- Bottom of a folding pocket drone's body; carries four arm pivots, camera and cell. 200,000 a year, used indoors.
- Datum: body centre, on the floor under the feet; nose toward -y; mm.
- Frame sits on it at z 19: a square with sides hollowed to 16.8 from the centre (radius 29.3), corner flats at 28.6.
- Arm hubs: axes 24 out on the diagonals, undersides z 16, bores 6.0. Above z 17.2 a cheek fills 50° of the bore either side of the arm. Arms swing 110° anticlockwise and must stop both ways, at up to 25 N, 24 from the axis, shared with stops in the frame.
- Screws 1.4 x 6, heads 2.7, from below at (±8, ±14.4); they clamp the frame at z 22.4.
- Camera 4.5 square, 2.8 deep, back at y -11.5, lens at z 9, looking forward.
- Cell 27.5 x 20 x 7.5 enters from below, with its mated plugs, 3 x 10.5 x 6.2, beside its right end at x 12.4 to 15.4. Its door has tabs at x ±11.6, y -12, and a latch at x -2.3, y 15.

The pivots decide this part. Each is a 5.8 mm stub, which leaves 0.1 mm a side in the hub, on a seat at z 15.9, just under it. The stubs are cored from below to keep their walls thin.

A horn on each stub fills 150°. With the hub's 100° of cheek, 360 - 150 - 100 leaves the 110° swing, so the horn is a stop both ways. It also keeps a loose arm upright during assembly.

ABS is stiff and holds these sizes, and injection moulding suits the volume. Walls are 0.95 mm and the flanks lean 3°. Screw heads sit deep in 5 mm wells, tied to the flanks, whose 3.1 mm spigots meet the frame.

The bay is open below. Two ledges carry the door's tabs and a catch takes its latch; fences back the cell's long sides. The camera drops into a pocket in the nose. Its eye flares from 1.4 to 2.0 mm and needs the mould's only slide.

CAD program (FreeCAD, mm):

```python
"""Lower shell."""

import math

import FreeCAD as App
import Part
from FreeCAD import Vector

HINGE_R = 24  # centre to each fold axis
FOLD = 110  # degrees, anticlockwise from above
CORNERS = {"front left": 225, "front right": 315, "rear right": 45, "rear left": 135}
CLOCKWISE = ("front right", "rear left")
WAIST = 17.1  # centre to the middle of a hollow side
HOLLOW_R = 29
TIP = 28.9  # centre to a corner's flat
TIP_R = 2.6
WALL = 0.95
LEAN = 3  # draft of the black flanks, which are narrowest at their seam
DRAFT = 1
CORE_DRAFT = 0.75
PLAY = 0.1  # a side, between mouldings
ROOT_R = 0.3  # inside corners
EDGE = 0.3  # broken edges and lead-ins
Z_DOOR = 10.65
Z_TUB = Z_DOOR + WALL
Z_BELLY = 11.6
Z_BELLY_FLOOR = Z_BELLY + WALL
Z_BOTTOM = 13.8
Z_FLOOR = Z_BOTTOM + WALL
Z_SILL = 15.9
Z_SEAM = 19
Z_DECK = 22
SEAM_INSET = (Z_SEAM - Z_BOTTOM) * math.tan(math.radians(LEAN))
WALL_END = 12.4  # a flank runs from here, beside one hub, to the next arm's window
WINDOW_LOW = -2.6
CLEAR_D = 1.6
BODY_SCREWS = [(sx * 8, sy * 14.4) for sy in (-1, 1) for sx in (-1, 1)]
TUBE_D, TUBE_BORE = 5, 3  # wells of the lower shell
BOSS_D = 3.1  # the wells' spigots and the canopy's bosses: each screw clamps a web of the frame between the two
Z_HEAD = 21.1
Z_SPIGOT = 22.4
CELL_W = 20
BAY_X, BAY_FRONT = 15.5, -10.4
BAY_REAR = BAY_FRONT + CELL_W + 1
Z_FENCE, FRONT_FENCE_X, REAR_FENCE_X = 18.5, 9.5, -14
SKIRT_X = 12.9
TAB_X, TAB_W, TAB_L = 11.6, 2.4, 1.1
LATCH_X = -2.3
LATCH_W = 5
CATCH_Y, Z_CATCH, POCKET_REAR = 15, 11.9, 15.7
BELLY_X, BELLY_FRONT, BELLY_RAMP = 6.2, -16.4, 2.4  # its front wall runs out in a ramp at each end
SPUR_AT, SPUR_D = (-10, -17), 1.8  # a point under the front left flank
MARK_D, MARK_H = 1.2, 0.3  # a dot under each corner whose propeller turns anticlockwise
NOSE_X, NOSE_FRONT, Z_NOSE, NOSE_DRAFT = 3.6, -15.4, 5.8, 1.5
BEAD_R, BEAD_PROUD = 0.45, 0.3  # down the two front edges of the nose
CAMERA_W = 4.5
CAMERA_T = 2.3
LENS_L = 0.5
EYE_D = 1
CAMERA_Y = -11.5  # its back
Z_CAMERA = Z_NOSE + WALL
Z_LENS = Z_CAMERA + CAMERA_W / 2
STUB_R, Z_STUB = 2.9, 17.1  # lower pivot
SEAT_R = 4.3
CHEEK, CHEEK_R, Z_HORN = 50, 1.1, 19  # below: two cheeks in the hub meet a horn on the stub, which also keeps the arm upright while it is fitted
ORIGIN = Vector(0, 0, 0)
UP = Vector(0, 0, 1)


def tan(degrees):
    return math.tan(math.radians(degrees))


def polar(r, degrees):
    return Vector(r * math.cos(math.radians(degrees)), r * math.sin(math.radians(degrees)), 0)


def hinge(corner):
    """The fold axis on the floor, with x along the open arm."""
    turn = App.Placement(ORIGIN, App.Rotation(UP, CORNERS[corner]))
    return turn * App.Placement(Vector(HINGE_R, 0, 0), App.Rotation())


def placed(shape, place):
    return shape.transformed(place.toMatrix())


def edges_at(shape, z):
    """The edges whose centres lie at a height."""
    return [e for e in shape.Edges if abs(e.CenterOfMass.z - z) < 0.01]


def plan(z, inset=0.0):
    """The body's outline: a square with hollow sides and blunt corners."""
    r = TIP_R - inset
    # centres of a tip's two rounds, (u, -v) and (u, v), with u out along the corner
    u = TIP - TIP_R
    c = (WAIST + HOLLOW_R) * math.sqrt(0.5)
    v = c - math.sqrt((HOLLOW_R + TIP_R) ** 2 - (c - u) ** 2)
    bend = math.degrees(math.atan2(c - v, c - u))
    start = Vector(u, -v, z) + polar(r, -bend)
    points = [
        start,
        Vector(u, -v, z) + polar(r, -bend / 2),
        Vector(u + r, -v, z),
        Vector(u + r, v, z),
        Vector(u, v, z) + polar(r, bend / 2),
        Vector(u, v, z) + polar(r, bend),
        Vector(0, 0, z) + polar(WAIST - inset, 45),
        Vector(-start.y, start.x, z),
    ]
    curves = []
    for angle in (45, 135, 225, 315):
        turn = App.Rotation(UP, angle)
        p = [turn.multVec(point) for point in points]
        curves += [
            Part.Arc(p[0], p[1], p[2]),
            Part.LineSegment(p[2], p[3]),
            Part.Arc(p[3], p[4], p[5]),
            Part.Arc(p[5], p[6], p[7]),
        ]
    return Part.Wire([curve.toShape() for curve in curves])


def panel(z, inset, x0, x1, y0, y1, corner=0.0):
    """A rectangle by its edges."""
    x0, x1, y0, y1 = x0 + inset, x1 - inset, y0 + inset, y1 - inset
    if not corner:
        return Part.makePolygon([Vector(x0, y0, z), Vector(x1, y0, z), Vector(x1, y1, z), Vector(x0, y1, z), Vector(x0, y0, z)])
    r = corner - inset
    rounds = []
    for x, y, start in ((x1 - r, y0 + r, -90), (x1 - r, y1 - r, 0), (x0 + r, y1 - r, 90), (x0 + r, y0 + r, 180)):
        rounds.append([Vector(x, y, z) + polar(r, start + turn) for turn in (0, 45, 90)])
    edges = []
    for i, points in enumerate(rounds):
        edges.append(Part.Arc(*points).toShape())
        edges.append(Part.LineSegment(points[2], rounds[(i + 1) % 4][0]).toShape())
    return Part.Wire(edges)


def block(sides, z0, z1, draft=0.0):
    """A panel drawn out from z0 to z1, where its draft leaves it narrower."""
    inset = abs(z1 - z0) * tan(draft)
    return Part.makeLoft([panel(z0, 0.0, *sides), panel(z1, inset, *sides)], True, True)


def room(inset, mouth, floor, draft):
    """A moulded hollow, from its mouth to a floor with round corners."""
    hollow = Part.makeLoft([plan(mouth, inset), plan(floor, inset + (mouth - floor) * tan(draft))], True, True)
    return hollow.makeFillet(ROOT_R, edges_at(hollow, floor))


def bay(grow=0.0):
    return -BAY_X - grow, BAY_X + grow, BAY_FRONT - grow, BAY_REAR + grow, 0.6 + grow


def pocket(rear, grow=0.0):
    """The latch's room behind the bay."""
    half = LATCH_W / 2 + 2 * PLAY + grow
    return LATCH_X - half, LATCH_X + half, BAY_REAR - 1, rear + grow, 0.2 + grow


def under_door(front, rear):
    """All that lies under the door's inner face."""
    top = SKIRT_X + Z_BOTTOM - Z_TUB
    outline = [(-TIP, 0), (TIP, 0), (TIP, Z_BOTTOM), (top, Z_BOTTOM), (SKIRT_X, Z_TUB), (-TIP, Z_TUB), (-TIP, 0)]
    face = Part.Face(Part.makePolygon([Vector(x, front, z) for x, z in outline]))
    return face.extrude(Vector(0, rear - front, 0))


def mark():
    """A raised dot that points down."""
    return Part.makeCone(MARK_D / 2 - MARK_H, MARK_D / 2 + PLAY, MARK_H + PLAY, Vector(0, 0, -MARK_H))


def camera_pocket():
    return -CAMERA_W / 2 - 0.15, CAMERA_W / 2 + 0.15, CAMERA_Y - CAMERA_T - LENS_L - PLAY, CAMERA_Y + PLAY, 0.2


def belly_room(grow=0.0):
    return WALL - BELLY_X - grow, BELLY_X - WALL + grow, BELLY_FRONT + WALL - grow, BAY_FRONT - WALL + grow, 0.3


def tab_rooms(grow=0.0, corner=0.0):
    """The rooms over the two ledges that the door's tabs lie on."""
    half = TAB_W / 2 + PLAY + grow
    return [(x - half, x + half, BAY_FRONT - WALL - TAB_L - 2 * PLAY - grow, BAY_FRONT + grow, corner) for x in (-TAB_X, TAB_X)]


shell = Part.makeLoft([plan(Z_BOTTOM, EDGE), plan(Z_BOTTOM + EDGE, EDGE * tan(LEAN)), plan(Z_SEAM, SEAM_INSET)], True, True)
shell = shell.cut(room(SEAM_INSET + WALL, Z_SEAM, Z_FLOOR, CORE_DRAFT))
for side in range(4):  # the windows that the arms swing in
    window = block((-TIP, WINDOW_LOW, -TIP, -WALL_END), Z_SEAM, Z_SILL, DRAFT)
    shell = shell.cut(window.rotated(ORIGIN, UP, 90 * side))

# seats and stubs of the four hubs, cored from below
seat = Part.makeCylinder(SEAT_R, Z_SILL - Z_FLOOR, Vector(0, 0, Z_FLOOR))
stub = Part.makeCylinder(STUB_R, Z_STUB - Z_FLOOR, Vector(0, 0, Z_FLOOR))
stub = stub.makeChamfer(EDGE, edges_at(stub, Z_STUB))
horn = Part.makeCylinder(STUB_R, Z_HORN - Z_SILL, Vector(0, 0, Z_SILL), UP, 360 - 2 * CHEEK - FOLD)
horn = horn.rotated(ORIGIN, UP, CHEEK + FOLD)
horn = horn.cut(Part.makeCylinder(CHEEK_R - PLAY, Z_HORN - Z_SILL, Vector(0, 0, Z_SILL)))
horn = horn.makeChamfer(EDGE, edges_at(horn, Z_HORN))
hub = seat.fuse([stub, horn]).removeSplitter()
core = Part.makeCone(STUB_R - 0.7, STUB_R - WALL - 0.1, Z_STUB - WALL - Z_BOTTOM, Vector(0, 0, Z_BOTTOM))
shell = shell.fuse([placed(hub, hinge(corner)) for corner in CORNERS]).removeSplitter()
shell = shell.cut([placed(core, hinge(corner)) for corner in CORNERS])

points = [
    placed(mark().translated(Vector(STUB_R + 0.5, 0, Z_BOTTOM)), hinge(corner))
    for corner in CORNERS
    if corner not in CLOCKWISE
]
points.append(Part.makeCone(0.2, SPUR_D / 2, Z_BOTTOM - Z_BELLY, Vector(*SPUR_AT, Z_BELLY)))
shell = shell.fuse(points).removeSplitter()

# the belly, and the cell's tub with two ledges for the door's tabs and a box for its latch
belly = block((-BELLY_X, BELLY_X, BELLY_FRONT, 0, 1), Z_BOTTOM, Z_BELLY, DRAFT)
boxes = [block(bay(WALL), Z_TUB, Z_BOTTOM, -DRAFT)]
boxes += [block(sides, Z_BOTTOM, Z_DOOR, DRAFT) for sides in tab_rooms(WALL + 0.05, 1)]
boxes.append(block(pocket(POCKET_REAR, WALL + 0.05), Z_BOTTOM, Z_DOOR, DRAFT))
for side in (-1, 1):
    x = side * (BELLY_X - WALL)
    outline = [(x, Z_BOTTOM), (x, Z_BELLY), (side * (BELLY_X - PLAY), Z_BELLY), (side * (BELLY_X + BELLY_RAMP), Z_BOTTOM), (x, Z_BOTTOM)]
    ramp = Part.Face(Part.makePolygon([Vector(px, BELLY_FRONT + PLAY, pz) for px, pz in outline]))
    boxes.append(ramp.extrude(Vector(0, WALL, 0)))
belly = belly.fuse(boxes).removeSplitter()
belly = belly.cut([Part.makeCone(TUBE_BORE / 2 + 0.15, TUBE_BORE / 2 + 0.1, Z_BOTTOM - Z_BELLY, Vector(x, y, Z_BELLY)) for x, y in BODY_SCREWS])
belly = belly.cut(under_door(BAY_FRONT - WALL - PLAY, BAY_REAR + WALL + PLAY))
shell = shell.fuse(belly).removeSplitter()
shell = shell.cut(block(belly_room(0.05), Z_FLOOR, Z_BELLY_FLOOR, DRAFT))
shell = shell.cut([block(sides, Z_FLOOR, Z_TUB, DRAFT) for sides in tab_rooms(0.05)])

# nose
spread = (Z_BELLY_FLOOR - Z_NOSE) * tan(NOSE_DRAFT)
nose = block((-NOSE_X - spread, NOSE_X + spread, NOSE_FRONT - spread, BAY_FRONT, 0.7), Z_BELLY_FLOOR, Z_NOSE, NOSE_DRAFT)
nose = nose.makeChamfer(0.25, edges_at(nose, Z_NOSE))
beads = [
    Part.makeCone(BEAD_R, BEAD_R + spread, Z_BELLY - Z_NOSE, Vector(side * (NOSE_X - BEAD_PROUD), NOSE_FRONT + BEAD_R - BEAD_PROUD, Z_NOSE + EDGE))
    for side in (-1, 1)
]
shell = shell.fuse(nose).removeSplitter()
shell = shell.fuse(beads).removeSplitter()
shell = shell.cut(block(camera_pocket(), Z_CAMERA, Z_BELLY_FLOOR, -DRAFT))
shell = shell.cut(Part.makeCone(EYE_D / 2, EYE_D / 2 + 0.6, 2, Vector(0, CAMERA_Y - CAMERA_T, Z_LENS), Vector(0, -1, 0)))

# wells of the body screws, each tied to the flank
well = Part.makeCone(TUBE_D / 2, TUBE_D / 2 - (Z_DECK - Z_FLOOR) * tan(CORE_DRAFT), Z_DECK - Z_FLOOR, Vector(0, 0, Z_FLOOR))
well = well.makeChamfer(EDGE, edges_at(well, Z_DECK))
shell = shell.fuse([well.translated(Vector(x, y, 0)) for x, y in BODY_SCREWS]).removeSplitter()
for x, y in BODY_SCREWS:
    top = Z_SEAM if x * y < 0 else Z_SILL
    toward = math.degrees(math.atan2(math.copysign(WAIST + HOLLOW_R, y) - y, -x))
    tie = block((0, 3, -1.7, 1.7), Z_FLOOR, top, DRAFT)
    shell = shell.fuse(tie.rotated(ORIGIN, UP, toward).translated(Vector(x, y, 0))).removeSplitter()
shell = shell.fuse([Part.makeCylinder(BOSS_D / 2, Z_SPIGOT - Z_DECK, Vector(x, y, Z_DECK)) for x, y in BODY_SCREWS]).removeSplitter()
for x, y in BODY_SCREWS:
    foot = Vector(x, y, Z_BOTTOM)
    shell = shell.cut(Part.makeCone(TUBE_BORE / 2 + (Z_HEAD - Z_BOTTOM) * tan(CORE_DRAFT), TUBE_BORE / 2, Z_HEAD - Z_BOTTOM, foot))
    shell = shell.cut(Part.makeCylinder(CLEAR_D / 2, Z_SPIGOT - Z_BOTTOM, foot))

# the bay, the latch's pocket with its catch, and the fences that back the cell's long sides
shell = shell.cut(block(bay(), Z_TUB, Z_FLOOR, -DRAFT))
shell = shell.cut(block(pocket(CATCH_Y), Z_DOOR, Z_CATCH))
shell = shell.cut(block(pocket(CATCH_Y, EDGE), Z_DOOR, Z_DOOR + EDGE, 45))
shell = shell.cut(block(pocket(POCKET_REAR), Z_CATCH, Z_SILL, -DRAFT))
fences = [
    (-FRONT_FENCE_X, FRONT_FENCE_X, BAY_FRONT - WALL, BAY_FRONT - PLAY),
    (REAR_FENCE_X, LATCH_X - LATCH_W / 2 - 0.4, BAY_REAR + PLAY, BAY_REAR + WALL),
]
for x, y in BODY_SCREWS[:3]:  # tied to the wells
    ends = sorted((y - math.copysign(TUBE_D / 2 + 0.8, y), y - math.copysign(TUBE_D / 2 - 0.5, y)))
    fences.append((x - 1, x + 1, *ends))
shell = shell.fuse([block(sides, Z_FLOOR, Z_FENCE, CORE_DRAFT) for sides in fences]).removeSplitter()

result = shell
Part.show(result)
```
